A rider steers a cart from a small console that stands above a cabinet roof. This part holds the console up, and brings its cables from the cabinet without exposing them.

Datum is the roof. A 5 mm foot plate lies on it, 60 mm along the cart by 116 mm across, with four M6 screws at ±18 and ±46 mm from its centre. The console's floor is at 220 mm. Foot plate and console floor both have a 30 mm hole on the part's axis, through which eight 4 mm cables pass.

The rider may pull or push the console with 250 N along the cart, 120 mm above its floor. It shouldn't feel loose. One per cart, so 60 a year.

A hollow section does both jobs: it carries the console and hides the cables.

I take 60 × 40 × 2.5 mm mild steel tube, with the 60 mm side across the cart. Inside it measures 55 × 35 mm, so the 30 mm holes above and below open fully into it and no cable meets an edge of the tube. Across the foot, the screws are 92 mm apart and leave room for a key beside the 60 mm side. Along the cart, 40 mm leaves 10 mm of foot plate in front and behind for the weld.

The rider's pull gives 250 N × (340 − 5) mm = 84 N m at the foot, and about 14 MPa. Strength is no issue; the large section is there for cable room and a firm feel.

The tube is sawn square to 215 mm, from the foot plate's top to the console's floor, welded to both, and powder coated with the console.

The model, in CadQuery:

```python
"""Console post, drawn lying down: x runs up from its foot, which stands on the foot plate, 5 mm above the roof; y runs across the cart."""

import cadquery as cq

CABINET_TOP = 960
FOOT_T = 5
CONSOLE_Z = 1180
CONSOLE_POST = (60, 40, 2.5)
CONSOLE_POST_L = CONSOLE_Z - CABINET_TOP - FOOT_T

w, h, wall = CONSOLE_POST
length = CONSOLE_POST_L

tube = cq.Workplane("YZ").rect(w, h).extrude(length).edges("|X").fillet(2 * wall)
bore = (
    cq.Workplane("YZ")
    .rect(w - 2 * wall, h - 2 * wall)
    .extrude(length)
    .edges("|X")
    .fillet(wall)
)

result = tube.cut(bore)
```
